A finger presses this button on a 2 mm panel to work a small switch behind it; four per unit make 16,000 a year. It moves in an 11 mm round hole. Behind the panel's face, at 17.7 mm, is the board with the switch: its plunger ends 9.5 mm above the board, moves 0.25 mm and needs 1.6 N. A coil spring, 5 mm outside and 4.3 mm inside, stands on the switch's body 3.5 mm above the board and gives 1.2 N when 13.5 mm long. Three of the buttons sit in a column 12 mm apart; a straight rib on the panel's back runs along it, its side 6 mm from the buttons' middles. The button must not fall out forward, must not hold the switch down through tolerances, and should take less than 4 N.

At 16,000 a year, a small injection moulding in PC-ABS V0 fits. The cap is 10.6 mm across, 0.2 mm clear of its hole all round, and stands 1 mm proud with a 0.5 mm dish for the finger.

A flange behind the panel keeps it in. It is 11.6 mm square, so neighbours 12 mm apart clear each other by 0.4 mm, while its rounded corners reach well behind the panel. A round flange of that size would overlap the hole by only 0.3 mm.

The cap is hollow with 1.2 mm walls, which limits sink marks and makes room for the spring. A 2.6 mm stem runs down inside the spring and ends 0.3 mm short of the plunger. That lash takes up tolerances, so the switch is never held down. Spring and switch together need about 2.9 N. The solid stem is over twice as thick as the face it stands on, so it can leave a sink mark in the middle of the dish. A 1.2 mm bore up the stem, from its tip to the back of the face, would thin its wall to 0.7 mm or less and guard against that.

CAD program (build123d, mm):

```python
"""Key."""

from build123d import *

WALL = 2
PCB_Z = -17.7  # face of the switch's board; z = 0 is the panel's face
KEY_D, KEY_PROUD, KEY_RIM, KEY_DISH, KEY_WALL = 10.6, 1, 1.4, 0.5, 1.2
KEY_FLANGE, KEY_FLANGE_R, KEY_STEM = 11.6, 2.5, 2.6  # a square flange, which the rib along the column keeps from turning
KEY_CEILING = KEY_PROUD - KEY_DISH - KEY_WALL
KEY_LASH = 0.3
SWITCH_H = 9.5

r, stem_end, back = KEY_D / 2, PCB_Z + SWITCH_H + KEY_LASH, -WALL - KEY_WALL
with BuildPart() as key:
    with BuildSketch(Plane.XZ):
        with BuildLine():
            RadiusArc((0, KEY_PROUD - KEY_DISH), (r - KEY_RIM, KEY_PROUD), -((r - KEY_RIM) ** 2 + KEY_DISH**2) / (2 * KEY_DISH))
            Polyline((r - KEY_RIM, KEY_PROUD), (r - 0.3, KEY_PROUD), (r - 0.05, KEY_PROUD - 0.25), (r, -WALL), (r, back), (r - KEY_WALL, back),
                     (r - KEY_WALL - 0.05, KEY_CEILING), (KEY_STEM / 2, KEY_CEILING), (KEY_STEM / 2 - 0.15, stem_end), (0, stem_end), (0, KEY_PROUD - KEY_DISH))
        make_face()
    revolve(axis=Axis.Z)
    with BuildSketch(Plane.XY.offset(back)):
        RectangleRounded(KEY_FLANGE, KEY_FLANGE, KEY_FLANGE_R)
        Circle(r, mode=Mode.SUBTRACT)
    extrude(amount=KEY_WALL)

result = key.part
```
